- Purpose: first pinion of a servo's gear train, on the motor's shaft.
- Datum: the motor's front face, z = 0, z along the shaft.
- Shaft: 0.8 mm, plain, ending at z = 2.0. The motor's bush stands up to z = 0.7 and must not be rubbed.
- Wheel that it drives: 59 teeth, module 0.15, 20°, shift -0.5, centres 5.25 mm, z = 1.05 to 1.75.
- Another wheel turns above z = 3.05 and comes within 0.65 mm of the shaft's axis.
- Reduction wanted: about 5.4:1.
- Torque 1.2 mN m at stall, reversing; up to 26,000 rpm, lightly greased.
- Quantity: 50,000 a year. The maker cuts no teeth below module 0.3.

Centres of 5.25 mm at module 0.15 allow 70 teeth, and the wheel has 59, so the pinion has 11. The load is small: 1.2 mN m on a 0.825 mm pitch radius is about 1.5 N. Brass is strong enough, and it can be drawn as rod with the teeth already on it. Each pinion is then only faced, drilled, parted off and reamed, which gets round the shop's limit on fine teeth.

A shift of +0.5 avoids undercut and raises the root, so 0.32 mm of brass is left round the bore. The tips are shortened to 0.9 of a module to keep a land.

The bore is 0.79 mm, a 0.01 mm press on the plain shaft, with no key or glue. A length of 1.2 mm runs from 0.1 mm above the bush to the end of the shaft. It covers the wheel's 0.7 mm face with 0.25 mm over at each side, so the mesh allows some error in press depth; the bush allows only 0.1 mm.

CAD program (FreeCAD, mm):

```python
"""Motor pinion. Its lower end is on z = 0 here, which is z = 0.8 from the motor's front face."""

import math
import FreeCAD as App
import Part
from FreeCAD import Vector

PRESS = 0.01  # by which the reamed bore of the pinion is under the motor's shaft
STAGE_1 = dict(module=0.15, pinion=11, shift=0.5, thinning=0.02)
PRESSURE_ANGLE, PINION_ADDENDUM = 20, 0.9  # the pinions' tips are shortened to keep a land
MOTOR_SHAFT_D = 0.8
MOTOR_PINION_LENGTH = 1.2
MOTOR_PINION_BORE = MOTOR_SHAFT_D - PRESS
UP = Vector(0, 0, 1)


def polar(radius, angle):
    return Vector(radius * math.cos(angle), radius * math.sin(angle), 0)


def involute_teeth(module, count, shift, thinning, addendum=1.0):
    """Outline of a spur gear, with a tooth on +x."""
    pitch_r, alpha = module * count / 2, math.radians(PRESSURE_ANGLE)
    base_r, root_r, tip_r = pitch_r * math.cos(alpha), pitch_r - (1.25 - shift) * module, pitch_r + (addendum + shift) * module
    thickness = module * (math.pi / 2 + 2 * shift * math.tan(alpha)) - thinning

    def half_angle(radius):
        roll = math.acos(min(1, base_r / radius))
        return thickness / (2 * pitch_r) + math.tan(alpha) - alpha - math.tan(roll) + roll

    def spline(points):
        curve = Part.BSplineCurve()
        curve.interpolate(points)
        return curve.toShape()

    radii = [root_r + (tip_r - root_r) * k / 5 for k in range(6)]
    rising, falling = ([polar(r, side * half_angle(r)) for r in radii] for side in (-1, 1))
    tooth = [
        spline(rising),
        Part.LineSegment(rising[-1], falling[-1]).toShape(),
        spline(falling),
        Part.LineSegment(falling[0], polar(root_r, 2 * math.pi / count - half_angle(root_r))).toShape(),
    ]
    return Part.Face(Part.Wire([edge.rotated(Vector(0, 0, 0), UP, 360 * k / count) for k in range(count) for edge in tooth]))


def pinion_outline(stage):
    return involute_teeth(stage["module"], stage["pinion"], stage["shift"], stage["thinning"], PINION_ADDENDUM)


pinion = pinion_outline(STAGE_1).extrude(UP * MOTOR_PINION_LENGTH)
bore = Part.makeCylinder(MOTOR_PINION_BORE / 2, MOTOR_PINION_LENGTH + 2, Vector(0, 0, -1))

result = pinion.cut(bore)
Part.show(result)
```
